At each end of a rodless cylinder a thin steel dust cover, 18 mm wide, has to be held taut with about 40 N. The clamp presses it onto the floor of a channel in the end cap. The channel is 19.4 mm wide, 26 long and open at both ends and the top; the cap's upper face lies 3 mm above the cover at the inner end and slopes to 2.5 mm at the outer end. One M4 screw with a countersunk head pulls it down, on the centreline and 10.5 mm from the channel's inner end, and threads into a plate below. Fitters take the clamp off to change the cover, and nothing may stand more than 1 mm above the cap. Make 2,400 a year.

The holding force is small. With steel gripped on two faces at a friction of 0.15, 40 N of tension needs 40/0.3 = 133 N of clamping, which one M4 screw gives easily. A flat plate is enough.

It is laser-cut from 3 mm S235, so its top is level with the cap at the inner end and stands 0.5 mm above it at the outer end. At 19 mm wide it has 0.2 mm clear at each side of the channel, whose walls keep it from turning with the screw. It runs the channel's whole 26 mm, covering the end of the dust cover.

The 4.5 mm hole is countersunk at 90 degrees to 9 mm, which takes the 2.5 mm deep head flush into the 3 mm plate. Corners are rounded by 0.5, and zinc plating protects it.

CAD program (build123d, mm):

```python
"""Band clamp."""

from build123d import *

EDGE_R = 0.5
CAP_L = 26
CLAMP_W = 19
CLAMP_T = 3
CLAMP_X = 10.5
CLAMP_HOLE = 4.5
CLAMP_SCREW = (4, 10)


def sunk_head(d):
    """Diameter of an ISO 10642 head."""
    return 2.24 * d


with BuildPart() as clamp:
    with BuildSketch():
        with Locations((CAP_L / 2, 0)):
            RectangleRounded(CAP_L, CLAMP_W, EDGE_R)
    extrude(amount=CLAMP_T)
    with Locations((CLAMP_X, 0, CLAMP_T)):
        CounterSinkHole(CLAMP_HOLE / 2, sunk_head(CLAMP_SCREW[0]) / 2, counter_sink_angle=90)

result = clamp.part
```
